The linear track of a palletizing robot has beams of steel tube, 150 mm wide with a 6 mm wall, and needs a true seat on top of them for a ball rail and a gear rack. Measured from the beam's centre line, the 34 mm wide rail is centred 25 mm inboard, with M8 screws every 160 mm. The 29 mm square rack has its back 38 mm outboard and its eight M8 screws, 220 mm apart, 49 mm outboard. Both undersides lie 16 mm above the beam. The rack comes in 1,760 mm lengths, one to a seat, and three seats stand end to end. The second beam has no rack but takes the same part. A guide block presses with up to 20 kN or lifts with 14 kN; the pinion pushes the rack inboard with 1.7 kN and along the beam with up to 4.6 kN. 600 are needed a year.

A 6 mm tube wall holds too little M8 thread and is never straight enough for a ball rail. I put a bar of mild steel, 120 x 20 mm and 1,760 mm long, between them, so that its joints fall with the rack's.

It is welded to the beam and its seats are milled afterwards, as welding would pull them out of line. Two seats are cut 4 mm down. The rib left between them is 46 mm wide, and its sides are the shoulders: the rail lies against one and the rack's back against the other. The pinion's 1.7 kN thus goes into solid metal and not into the screws, and one setting of the mill makes rail and rack parallel.

Under the seats 16 mm remain, tapped right through with eleven M8 holes for the rail and eight for the rack. The screws use at least 13 mm of that thread, enough for their full preload against the 14 kN lift. The pinion's 4.6 kN along the beam is held by friction under the rack: eight screws at 15 kN each and a friction of 0.15 hold 18 kN.

CAD program (CadQuery, mm):

```python
"""Rail pad, where it lies in the track: z = 0 is the floor and y = 0 the middle between the two beams.
The beam's centre line is at y = 300 and its top at z = 284; +y points outboard."""

import cadquery as cq

BEAM_H = 200
BEAM_Y = 300
BEAM_Z = 84
BEAM_TOP = BEAM_Z + BEAM_H
PAD_LENGTH, PAD_W, PAD_H, PAD_SEAT = 1760, 120, 20, 16
RAIL_Y = 275
RAIL_Z = BEAM_TOP + PAD_SEAT
RAIL_W = 34
RAIL_PITCH = 160
RACK_BACK = 338
RACK_SCREW_Y = 349
SCREW_D = 8

pad = cq.Workplane("XY", origin=(0, BEAM_Y, BEAM_TOP)).box(PAD_LENGTH, PAD_W, PAD_SEAT, centered=(True, True, False))

# the rib that stays between the two seats is the shoulder of both rail and rack
rib_y = RAIL_Y + RAIL_W / 2
rib = cq.Workplane("XY", origin=(0, rib_y, BEAM_TOP)).box(PAD_LENGTH, RACK_BACK - rib_y, PAD_H, centered=(True, False, False))

result = (
    pad.union(rib)
    .copyWorkplane(cq.Workplane("XY", origin=(0, RAIL_Y, RAIL_Z)))
    .rarray(RAIL_PITCH, 1, PAD_LENGTH // RAIL_PITCH, 1)
    .hole(SCREW_D)
    .copyWorkplane(cq.Workplane("XY", origin=(0, RACK_SCREW_Y, RAIL_Z)))
    .rarray(PAD_LENGTH / 8, 1, 8, 1)
    .hole(SCREW_D)
)
```
